Five of these carry a home robot's thin plastic shell on its steel base plate, and hold its lower rim in place.

Datum: the floor, under the shell's inner face at 34.5 high.
- Base plate: top 30 high, 5 thick. Its edge lies 10 to 20 inward of the datum, and a 5.5 mm hole 27 inward, reached from below.
- Shell: 4 thick, its rim 22 high, leaning out by 17.5 degrees. Its inside has a radius of about 215 to 270, depending on the place; one design must suit all five.
- At the front, a sensor band rests on the part, 47 high.
- Nothing may hang lower than 17 high, or show outside the shell.
- Load: 10 N of shell weight, and 35 N sideways when someone pushes the robot.
- 750 a year, used indoors.

One shape for five places decides the bonded face. I curve it to a radius of 215 mm, the tightest of them, so its ends never stand proud. At the ends of its 30 mm width the gap grows by at most 15² / 2 × (1/215 − 1/270) = 0.11 mm, which glue fills.

The part is printed in nylon powder, lying on its side, so that leg and ledge lie within the layers instead of across them.

- The foot reaches 35 mm inward over the plate. Its 5 mm hole takes an M4 insert, screwed from below.
- A leg, at least 4 mm thick, passes down outside the plate's edge.
- A ledge, 3 mm deep and 3 thick, carries the rim. It ends within the wall's 4 mm, so it stays hidden. Its stress is only 10 × 3 / (30 × 3² / 6) = 0.7 MPa.

The part in OpenSCAD (millimetres):

```openscad
// Rim tab. Curved to the shell. It carries the shell on the base plate, and is screwed from below

$fn = 96;

BOND = 0.05;
RIM_Z = 22;  // height of the shell's rim, on which it stands
BAND_Z = [47, 108];
RIM_TAB = [35, 30, 10];
RIM_LEAN = 17.5;
RIM_SCREW = 27;
RIM_CROWN = 215;
RIM_LEG = 4;
LEDGE = [3, 3];
BASE_Z = 25;
BASE_T = 5;
BASE_TOP = BASE_Z + BASE_T;
EPS = 0.1;

// A foot on the base plate, a leg past its edge, and a ledge on which the shell's rim stands; the face is bonded to the shell, from the rim up.
module rim_section(face) {
    low = face[0][0];
    rim = face[0][1];
    high = face[len(face) - 1][0];
    top = face[len(face) - 1][1];
    polygon(concat(
        [
            [-RIM_TAB[0], BASE_TOP],
            [low - RIM_LEG, BASE_TOP],
            [low - RIM_LEG, rim - LEDGE[1]],
            [low + LEDGE[0], rim - LEDGE[1]],
            [low + LEDGE[0], rim]
        ],
        face,
        [
            [high - RIM_TAB[2], top],
            [-RIM_TAB[0], BASE_TOP + RIM_TAB[2]]
        ]
    ));
}

lean = (BAND_Z[0] - RIM_Z) / 2 * tan(RIM_LEAN);
arc = RIM_TAB[1] / RIM_CROWN * 180 / PI;

difference() {
    translate([-RIM_CROWN, 0, 0])
        rotate([0, 0, -arc / 2])
            rotate_extrude(angle = arc, $fn = 1440)
                translate([RIM_CROWN, 0])
                    rim_section([[-lean, RIM_Z - 2 * BOND], [lean, BAND_Z[0] - BOND]]);

    translate([-RIM_SCREW, 0, BASE_TOP - EPS])
        cylinder(r = 2.5, h = BAND_Z[0] - BASE_TOP + EPS);  // for an M4 insert
}
```
